Please design the gas nozzle for an air-cooled 350 A robot torch. It guides the shielding gas, up to 25 l/min, round the arc, and the operator changes it by hand.

Measure X forward from the rear of the copper seat ring. The ring, Ø28, has an M24 × 1 thread from X = 15 to its front at 22, and a flat floor at X = 13 for the nozzle to tighten on and give off its heat. Inside come an insulating flange Ø19.4 up to X = 15, a Ø16 tip holder, and a loose ceramic ring. The ceramic's flange, Ø19.7, reaches X = 34 and must be held from in front; the rest is Ø15.6, to X = 39. The contact tip, Ø8 narrowing to 5, ends at X = 65, flush with the mouth. Nothing may bridge to these live parts. A hand or a crash can put 100 N sideways on the mouth. 300 a year.

Heat decides the material: copper leads it from the mouth back into the seat ring. The nozzle is turned from bar and chrome-plated so that spatter comes off.

Its rear end lands on the ring's floor. The outer shoulder stays 0.2 mm clear of the ring's front, so the two can't fight over which one seats.

A 20 mm bore clears the insulator and takes the ceramic's flange. At X = 34 it steps to 18.5 mm and holds the ceramic. From X = 47 it narrows to 14 mm at the mouth, where gas leaves at about 3 m/s and the tip still has 4.5 mm of air round it.

Outside, the body is Ø25 and tapers from X = 40 to Ø17, leaving 1.5 mm of wall at the mouth. The thinnest place is the thread's undercut, 1.3 mm, where 100 N gives only about 10 N/mm². A knurl behind the taper, up to X = 32, gives fingers a grip.

The model, in CadQuery:

```python
"""Nozzle."""

from math import hypot
import cadquery as cq

EDGE = 0.5  # lead-in and edge chamfer
RING_L = 22
NOZZLE_D, NOZZLE_KNURL, NOZZLE_TAPER, NOZZLE_END, NOZZLE_END_D = 25, 32, 40, 65, 17
KNURL_TEETH, KNURL_DEPTH = 64, 0.3
RING_FLOOR = 13
NOZZLE_THREAD = 24
ORIFICE_X = 32
TIP_X = 44

# the tip chamfer takes EDGE along the taper and EDGE along the end face
taper_length = NOZZLE_END - NOZZLE_TAPER
taper_rise = (NOZZLE_D - NOZZLE_END_D) / 2
share = EDGE / hypot(taper_length, taper_rise)

outside = [
    (RING_FLOOR, NOZZLE_THREAD / 2 - 0.7),
    (RING_FLOOR + 0.7, NOZZLE_THREAD / 2),
    (RING_L - 1.4, NOZZLE_THREAD / 2),
    (RING_L - 1.4, 22.6 / 2),  # thread relief groove
    (RING_L + 0.2, 22.6 / 2),
    (RING_L + 0.2, NOZZLE_D / 2),
    (NOZZLE_TAPER, NOZZLE_D / 2),
    (NOZZLE_END - taper_length * share, NOZZLE_END_D / 2 + taper_rise * share),
    (NOZZLE_END, NOZZLE_END_D / 2 - EDGE),
]
inside = [
    (RING_FLOOR, 20 / 2 + 0.3),
    (RING_FLOOR + 0.3, 20 / 2),
    (ORIFICE_X + 2, 20 / 2),
    (ORIFICE_X + 2, 18.5 / 2),
    (TIP_X + 3, 18.5 / 2),
    (NOZZLE_END, 14 / 2),
]

body = (
    cq.Workplane("XY")
    .polyline(outside + inside[::-1])
    .close()
    .revolve(360, (0, 0, 0), (1, 0, 0))
)

knurl = (
    cq.Workplane("YZ", origin=(RING_L, 0, 0))
    .polarArray(NOZZLE_D / 2, 0, 360, KNURL_TEETH)
    .polygon(4, 2 * KNURL_DEPTH)
    .extrude(NOZZLE_KNURL - RING_L)
)

result = body.cut(knurl)
```
